A guided air cylinder, 74 mm wide, has to stand 5 mm above its shelf, because the foot of an upright at the shelf's right end rises 3 mm above the shelf's surface and the cylinder passes over it. From the shelf's left end the cylinder reaches from 2 to 280 mm and the upright begins at 225; M4 screws pass down at 26 and 205 mm, 13.5 mm either side of the centreline, and 4 mm dowels that align cylinder and shelf directly pass at 92 and 182 mm, 13.5 mm behind it. The cylinder tips on this support with up to 13 N·m, indoors and dry, in 20 modules a year.

Only the thickness has to be right, so I saw a length of 50 x 5 mm flat bar in 6061-T6, drill it and anodise it. Its faces stay as supplied, which saves milling them.

The bar is 220 mm long. It starts 2 mm inside the cylinder's front end and stops 1 mm short of the upright, so it supports the cylinder over nearly the whole shelf. The screw pairs are 179 mm apart and feel 13 N·m as only about 73 N. With 50 mm of width, 11.5 mm remains from each hole's centre to the edge.

All six holes are plain 4.5 mm. Screws and dowels pass through with play, and the dowels go on to locate the cylinder on the shelf. This piece locates nothing, so its holes need no reaming.

CAD program (CadQuery, mm):

```python
"""Riser. X runs right from its own left end, which lies 4 mm right of the shelf's; Y runs back from the centreline, Z up from the underside."""

import cadquery as cq

CLEARANCE = {2: 2.2, 3: 3.4, 4: 4.5, 5: 5.5, 6: 6.6, 8: 9}  # ISO 273
RISER_L, RISER_W, RISER_T, RISER_X = 220, 50, 5, 4
BODY_X = 2
FIXING_Y = [-13.5, 13.5]
FIXING_X = [24, 60, 203]
BODY_SCREWS = [(x, y) for x in FIXING_X[::2] for y in FIXING_Y]  # the middle pair stays empty
BODY_DOWELS = [(90, FIXING_Y[1]), (180, FIXING_Y[1])]

RISER_HOLES = [(BODY_X - RISER_X + x, y) for x, y in BODY_SCREWS + BODY_DOWELS]

riser = (
    cq.Workplane("XY")
    .box(RISER_L, RISER_W, RISER_T, centered=(False, True, False))
    .faces(">Z")
    .workplane(origin=(0, 0, RISER_T))
    .pushPoints(RISER_HOLES)
    .hole(CLEARANCE[4])
)

result = riser
```
